Fault current from a filter's resistor stack comes down a 120 mm² cable and must go on to the main earth bar at the rear. This conductor joins the two along the cabinet floor. It carries 16 kA for 1 s.

Measure back from the face that the cable's lug lies on, and up from the floor.

- Cable: M10 lug, palm 32 mm wide, reaching 18 mm below its bolt. The bolt points front to back, 37 mm up; the cable leaves upward.
- Earth bar: 30 mm wide, 5 mm thick, flat on the floor and crossing at 628 mm. An M10 stud rises through it there, and clamps both conductors.
- Floor: M6 nuts at 60 and 330 mm, which also earth the floor.

Steel rails lie on the floor on both sides, 20 mm from the centreline. The cabinet stands outdoors, IP23, and may see condensation. Forty a year.

Sixteen kiloamps for a second decides the section. I use ETP copper, 30 × 5 mm. At the M6 holes 117 mm² is left, so 16 000 / 117 = 137 A/mm². With no heat spreading, that warms the copper by about 120 K: (137×10⁶)² × 2.2×10⁻⁸ / 3.45×10⁶, with the resistivity taken at 90 °C, midway through the rise.

A width of 30 mm leaves 5 mm to the rail on each side. The front end turns up to 52 mm, which puts the lug's bolt at 37 mm and keeps its palm 19 mm off the floor. At the rear the bar steps up by its own thickness, 5 mm, and is level again 9 mm before the earth bar's edge, so the two lie flat on each other under the M10 nut.

The blank is laser cut and folded, with 5 mm inside radii. At 40 a year that needs no special tool. A 10 µm tin coat keeps the contact faces sound in damp air and separates the copper from the floor's zinc.

CAD program (build123d, mm):

```python
"""Earth branch. From its upturned lug at y = 0 back to a lap over the earth bar."""

import math
from build123d import *

UP = (0, 0, 1)
BACK = (0, 1, 0)
CLEAR = {6: 6.6, 8: 9, 10: 11, 12: 13.5, 16: 17.5}
DECK_T = 3
PLINTH_H = 125
FLOOR_Z = PLINTH_H + DECK_T
EARTH_W = 30
EARTH_T = 5
EARTH_Y = 1778
BRANCH_Y = 1150
BRANCH_LUG_Z = 165
BRANCH_JOGGLE = (55, 25)
BRANCH_SCREWS = (1210, 1480)
LAP_STUD_D = 10


def facing(spot, way):
    """A place at spot whose z points along way."""
    return Plane(origin=spot, z_dir=way).location


def outline(corners, plane=Plane.XY):
    """A face through corners (u, v) or (u, v, radius)."""
    points, turns = [Vector(c[0], c[1]) for c in corners], []
    for i, (corner, p) in enumerate(zip(corners, points)):
        if len(corner) < 3:
            turns.append((p, p, p))
            continue
        a, b = (points[i - 1] - p).normalized(), (points[(i + 1) % len(points)] - p).normalized()
        half, r = math.acos(a.dot(b)) / 2, corner[2]
        turns.append((p + a * (r / math.tan(half)), p + (a + b).normalized() * (r / math.sin(half) - r), p + b * (r / math.tan(half))))
    with BuildSketch(plane) as sketch:
        with BuildLine():
            for i, (start, middle, end) in enumerate(turns):
                if (turns[i - 1][2] - start).length > 1e-6:
                    Line(turns[i - 1][2], start)
                if start != end:
                    ThreePointArc(start, middle, end)
        make_face()
    return sketch.sketch


def folded(path, t, plane, radius=None):
    """The section of sheet t thick along a middle line; bends have an inside radius of t unless another is given."""
    points, inside, left, right = [Vector(*p) for p in path], radius or t, [], []
    ways = [(b - a).normalized() for a, b in zip(points, points[1:])]
    for i, p in enumerate(points):
        a, b = ways[max(i - 1, 0)], ways[min(i, len(ways) - 1)]
        out, turn = Vector(-a.Y - b.Y, a.X + b.X) * (t / 2 / (1 + a.dot(b))), a.cross(b).Z
        for side, q, sign in ((left, p + out, 1), (right, p - out, -1)):
            side.append((q.X, q.Y, inside + t * (turn * sign < 0)) if 0 < i < len(ways) else (q.X, q.Y))
    return outline(left + right[::-1], plane)


def holes(d, spots, way=UP, reach=8):
    """Holes along way, reaching to both sides of each spot."""
    with Locations(*[facing(spot, way) for spot in spots]):
        Cylinder(d / 2, 2 * reach, mode=Mode.SUBTRACT)


m, rise, lap = EARTH_T / 2, BRANCH_LUG_Z - FLOOR_Z, EARTH_Y - BRANCH_Y
with BuildPart() as part:
    path = [(m, rise + EARTH_W / 2), (m, m), (lap - BRANCH_JOGGLE[0], m), (lap - BRANCH_JOGGLE[1], EARTH_T + m), (lap + EARTH_W / 2, EARTH_T + m)]
    extrude(folded(path, EARTH_T, Plane.YZ), EARTH_W / 2, both=True)
    holes(CLEAR[6], [(0, y - BRANCH_Y, EARTH_T) for y in BRANCH_SCREWS])
    holes(CLEAR[LAP_STUD_D], [(0, lap, EARTH_T)])
    holes(CLEAR[10], [(0, 0, rise)], BACK)

result = part.part
```
